The wrist body swings ±120° between the cheeks of a forearm fork, 93 mm apart, and holds the drive that turns the tool. From the fork's middle and the swing axis: a gear output of Ø62 mm with eight M4 threads on Ø32 mm faces it 39 mm to one side, and a 40 × 52 × 7 mm ball bearing sits from 37 to 44 mm on the other; toward the tool, a motor can of Ø58 mm with a Ø74 mm flange seats at 59 mm, held by eight M3 screws on Ø64 mm, and a ring closes the front at 67 mm with six M3 screws on Ø80.4 mm. The fork leaves a swept radius of 45.5 mm for the part that points at the tool. Its root lies 54 mm behind the swing axis, and the brake and encoder on the can's tail reach 35.5 mm behind that axis. The swing drive peaks at 54 N m with a 10 kg payload, in coolant mist, on 500 arms a year.

Two hollow cylinders crossing at right angles suit a cored sand casting in A356. A drum of Ø98 mm and 91 mm long leaves 1 mm to each cheek, and a nose of Ø88 mm leaves 1.5 mm to the swept room. The drum's wall is 5 mm.

On the gear's side a 5 mm web takes the eight output screws. Its inner face has a milled spot of Ø42 mm, in which a steel ring can lie under the heads. The screws are driven from the opposite side: their heads reach Ø39 mm, and the bore behind the bearing seat is Ø48 mm. The bearing is in place by then, and its own bore of Ø40 mm leaves the heads 0.5 mm. The steel ring goes in through the nose.

The bearing seat is bored to Ø51.98 mm, so the outer ring, which turns with the wrist, is tight. The nose is bored to Ø58 mm for the can. Behind a head 12 mm long the nose narrows to Ø80 mm. The holes for the ring's M3 threads are drilled 9 mm deep and stay inside that head.

The part in CadQuery (millimetres):

```python
"""Wrist body."""

import math
import cadquery as cq

BLEND = 5
LEAD = 0.5  # lead-in chamfer
TIGHT = 0.02
MARK_D, MARK_L = 2.5, 9  # zero marks at the seams
M3_PITCH, M4_CLEAR = 0.5, 4.5
GEAR_14_OD, GEAR_14_PCD, GEAR_14_COUNT = 74, 64, 8
FLAT_GEAR_OUT_Z, FLAT_GEAR_OUT_D, FLAT_GEAR_OUT_PCD, FLAT_GEAR_OUT_COUNT = 15, 62, 32, 8
FLAT_STAGE_WEB = 5
J5_SEAT = 54
J5_BEARING, J5_BEARING_Y = (40, 52, 7), 37
WRIST_R, WRIST_HALF, WRIST_WALL, WRIST_ROOM_HALF = 49, 45.5, 5, 32
NOSE_R, NOSE_NECK_R, NOSE_START, NOSE_END = 44, 40, 54, 67
RING_PCD = 80.4
RING_SCREWS = (55, 90, 125)
J6_SEAT = 62
CAN_FLANGE = 3
CAN_D = 58


def sin(a):
    return math.sin(math.radians(a))


def cos(a):
    return math.cos(math.radians(a))


def at_angles(d, angles):
    return [(d / 2 * cos(a), d / 2 * sin(a)) for a in angles]


def on_circle(d, count, start=0):
    return at_angles(d, [start + 360 * k / count for k in range(count)])


def near(y):
    """The plane y from the middle on the gear's side, looking out: its x and y are the link's x and z."""
    return cq.Plane((0, -y, 0), (1, 0, 0), (0, -1, 0))


def far(y):
    """The plane y from the middle on the other side, looking out: its x and y are the link's x and -z."""
    return cq.Plane((0, y, 0), (1, 0, 0), (0, 1, 0))


def ahead(d):
    """The plane d toward the tool, looking that way: its x and y are the link's -y and z."""
    return cq.Plane((-d, 0, 0), (0, -1, 0), (-1, 0, 0))


def turned_y(profile):
    """The solid that a closed profile of (radius, y) sweeps about the Y axis."""
    return cq.Workplane("XY").polyline(profile).close().revolve(360, (0, 0, 0), (0, 1, 0))


def turned_x(profile):
    """The solid that a closed profile of (radius, distance toward the tool) sweeps about the X axis."""
    points = [(-d, r) for r, d in profile]
    return cq.Workplane("XY").polyline(points).close().revolve(360, (0, 0, 0), (1, 0, 0))


def blunt_rod(d, length, at):
    """With rounded ends, as a core needs them."""
    return cq.Workplane(at).circle(d / 2).extrude(length).edges("%CIRCLE").fillet(BLEND - 1)


def holes(at, points, d, depth):
    return cq.Workplane(at).pushPoints(points).circle(d / 2).extrude(-depth)


def tapped(at, points, m, depth, pitch):
    tap_drill = round(m - pitch + 0.01, 1)
    return holes(at, points, m, depth).union(holes(at, points, tap_drill, depth + 3 * pitch))


GEAR_FACE = J5_SEAT - FLAT_GEAR_OUT_Z
J5_OUTPUT = near(GEAR_FACE)
WRIST_WEB = GEAR_FACE - FLAT_STAGE_WEB
WRIST_SPOT = FLAT_GEAR_OUT_PCD + 10
CAN_SEAT = J6_SEAT - CAN_FLANGE
NOSE_SCREWS = at_angles(RING_PCD, [s * a for s in (1, -1) for a in RING_SCREWS])

# drum and nose, with a fillet along their seam
drum = cq.Workplane(near(-WRIST_HALF)).circle(WRIST_R).extrude(2 * WRIST_HALF)
nose = turned_x([
    (0, 0),
    (NOSE_NECK_R, 0),
    (NOSE_NECK_R, NOSE_START - 1),
    (NOSE_R, NOSE_START + 1),
    (NOSE_R, NOSE_END),
    (0, NOSE_END),
])
wrist = drum.union(nose).edges("not (%CIRCLE or %LINE)").fillet(BLEND - 2)

# room inside
room = blunt_rod(2 * (WRIST_R - WRIST_WALL), 2 * WRIST_ROOM_HALF, near(-WRIST_ROOM_HALF)).union(
    blunt_rod(CAN_D + 4, NOSE_START - 8, ahead(0))
)
wrist = wrist.cut(room)

# gear seat
gear_r = FLAT_GEAR_OUT_D / 2
wrist = wrist.cut(turned_y([
    (0, -WRIST_HALF),
    (gear_r + LEAD, -WRIST_HALF),
    (gear_r, -WRIST_HALF + LEAD),
    (gear_r, -GEAR_FACE),
    (0, -GEAR_FACE),
]))

# bearing seat
bearing_r = (J5_BEARING[1] - TIGHT) / 2
shoulder_r = (J5_BEARING[1] - 4) / 2
wrist = wrist.cut(turned_y([
    (0, WRIST_HALF),
    (bearing_r + LEAD, WRIST_HALF),
    (bearing_r, WRIST_HALF - LEAD),
    (bearing_r, J5_BEARING_Y),
    (shoulder_r + LEAD, J5_BEARING_Y),
    (shoulder_r, J5_BEARING_Y - LEAD),
    (shoulder_r, WRIST_ROOM_HALF - 1),
    (0, WRIST_ROOM_HALF - 1),
]))

# nose seat
flange_r = (GEAR_14_OD + 0.6) / 2
wrist = wrist.cut(turned_x([
    (0, NOSE_END),
    (flange_r + LEAD, NOSE_END),
    (flange_r, NOSE_END - LEAD),
    (flange_r, CAN_SEAT),
    (CAN_D / 2 + LEAD, CAN_SEAT),
    (CAN_D / 2, CAN_SEAT - LEAD),
    (CAN_D / 2, NOSE_END - 42),
    (0, NOSE_END - 42),
]))

# spot face behind the web
wrist = wrist.cut(cq.Workplane(far(-WRIST_WEB)).circle(WRIST_SPOT / 2).extrude(10))

# screws and zero marks
flange_screws = on_circle(GEAR_14_PCD, GEAR_14_COUNT, 180 / GEAR_14_COUNT)
output_screws = on_circle(FLAT_GEAR_OUT_PCD, FLAT_GEAR_OUT_COUNT)
wrist = (
    wrist.cut(holes(J5_OUTPUT, output_screws, M4_CLEAR, FLAT_STAGE_WEB))
    .cut(tapped(ahead(CAN_SEAT), flange_screws, 3, 7.5, M3_PITCH))
    .cut(tapped(ahead(NOSE_END), NOSE_SCREWS, 3, 7.5, M3_PITCH))
    .cut(holes(far(WRIST_HALF), at_angles(2 * WRIST_R, [-90]), MARK_D, MARK_L))
    .cut(holes(ahead(NOSE_END), at_angles(2 * NOSE_R, [180]), MARK_D, MARK_L))
)

result = wrist
```
